Please design the catch that holds a thermal cycler's lid shut, with the paddle that frees it: 1,500 a year.

Measure from the pivot axis, lid shut; "ahead" is toward the user.
- Pivot: 6 mm steel pin.
- Keeper: steel tongue from ahead, 40 x 2 mm. Its underside is 10.8 mm below the axis, its edge 1 mm ahead.
- Torsion spring on the pin: 9.1 mm across, 9 mm long. One leg pushes the catch forward 7.5 mm below the axis.
- Stops: at rest, a floor 1 mm below the axis, starting 8 mm behind it; after 18°, a ledge ahead, 1 mm above it.
- Room: paddle 83.4 mm wide, catch 42 mm wide, 16.8 mm down. Fingers need 9 mm above the floor.

It holds up to 104 N of cap pressure, engages by itself and releases with at most 20 N. Wiped with 70% ethanol, it must be flame-retardant.

Paddle and hook are one injection moulding in flame-retardant PC-ABS V0, with two slides for the pivot bores.

The hook is 41 mm wide and reaches 2.2 mm under the keeper. Below its tip a slope of 62 degrees lets the keeper push it back as the lid shuts. Its top falls toward the tip, so it bears at the keeper's edge, 1 mm ahead of the pivot. Friction acts about 11 mm below the pivot, and the top's fall, 0.05 mm in 2.6 mm, adds 0.02, so a coefficient above 1 / 11 + 0.02 = 0.11 holds the hook even without the spring. Swinging 18 degrees draws it back 11 x sin 18° = 3.4 mm, clear of the keeper.

The leg's neck is 2.9 mm thick. Even with the load at mid-grip, 3 mm away, it bends at 104 x 3 / (41 x 2.9² / 6) = 5.4 MPa, low for PC-ABS.

Four ribs carry the 6.2 mm bores, and the inner two keep the spring in place. The paddle is 82 mm wide, with low dots for grip.

CAD program (build123d, mm):

```python
"""Latch, as it lies with the lid shut: x runs across, y to the rear, z up. The pivot axis is at y = -63, z = 214."""

import math
from build123d import *

def tan(a): return math.tan(math.radians(a))


DRAFT = 0.6
TOP = 240
SCOOP = ((-55, 213), (-32, 213), (-13, 230))
PIVOT_Y = -63
PIVOT_Z = 214
PIVOT_D = 6
HOOK_HALF, HOOK_Z, HOOK_GRIP, PADDLE_HALF, PADDLE_EDGE = 20.5, 203, 2.2, 41, (-71, 217.7)
KEEPER_Y = PIVOT_Y - 1


def across(points, half=200, rounds=()):
    """A side outline drawn across the body; rounds: (corner, radius)."""
    with BuildPart() as prism:
        with BuildSketch(Plane.YZ) as side:
            Polygon(*points, align=None)
            for k, r in rounds:
                fillet(side.vertices().sort_by_distance((*points[k], 0))[0], r)
        extrude(amount=half, both=True)
    return prism.part


def tapered(half, widest, draft=DRAFT):
    """A strip in plan that narrows both ways from y = widest."""
    with BuildPart() as strip:
        with BuildSketch():
            ends = half - 40 * tan(draft)
            Polygon((ends, widest - 40), (half, widest), (ends, widest + 40), (-ends, widest + 40), (-half, widest), (-ends, widest - 40), align=None)
        extrude(amount=TOP)
    return strip.part


PADDLE_TOP = (-73.6, 219.9), (-60, 223.2), (-45.5, 225.6)
LEG_FRONT = (-70.3, 211.1), (KEEPER_Y + 0.4, 205.7), (KEEPER_Y + 0.4, HOOK_Z + 0.05)
LEG_BACK = (-60.8, 197.7), (-60.6, 206), (-67.9, 212.15), (-68.4, 219)

(y0, z0), (y1, z1), (y2, z2) = PADDLE_TOP
tip = KEEPER_Y - HOOK_GRIP
with BuildPart() as leg:
    add(across([PADDLE_EDGE, *LEG_FRONT, (tip, HOOK_Z), (tip, HOOK_Z - 0.5), (KEEPER_Y + 0.3, LEG_BACK[0][1]), *LEG_BACK, (-69, 220)], HOOK_HALF))
    eyes = across([(-69, 219.5), (-69, 211.5), (-61.2, 205.5), (-56, SCOOP[0][1] + 0.02), (-53.2, SCOOP[0][1] + 0.06), (-53.1, 223.1), (-60, 222)], HOOK_HALF)
    add([eyes - tapered(HOOK_HALF - 3, -30), (eyes & tapered(7.2, -68)) - tapered(5.2, -30)])  # the inner pair holds the spring
    add(tapered(HOOK_HALF - 0.01, -68), mode=Mode.INTERSECT)
with BuildPart() as latch:
    with BuildSketch(Plane.YZ) as plate:
        with BuildLine():
            ThreePointArc(*PADDLE_TOP)
            ThreePointArc(PADDLE_EDGE, (y1 + 0.5, z1 - 2.5), (y2 + 0.4, z2 - 2.5))
            Line(PADDLE_EDGE, (y0, z0))
            Line((y2, z2), (y2 + 0.4, z2 - 2.5))
        make_face()
        fillet(plate.vertices().sort_by(Axis.Y)[-1], 1.5)
        fillet(plate.vertices().sort_by(Axis.X)[0], 0.5)
    extrude(amount=PADDLE_HALF + 1, both=True)
    add(tapered(PADDLE_HALF, y0 - 1), mode=Mode.INTERSECT)
    add(leg.part)
    crest = Edge.make_three_point_arc(*[(0, y, z) for y, z in PADDLE_TOP])
    with Locations([crest @ (0.1 + 0.09 * row) + Vector(2.6 * k, 0.25, -1) for row in range(4) for k in range(-3, 4)]):  # grip dots
        Sphere(1.25, rotation=(0, 90, 0))
    with Locations(Location((0, PIVOT_Y, PIVOT_Z), (0, 90, 0))):
        Cylinder(PIVOT_D / 2 + 0.1, 2 * PADDLE_HALF, mode=Mode.SUBTRACT)

result = latch.part
```
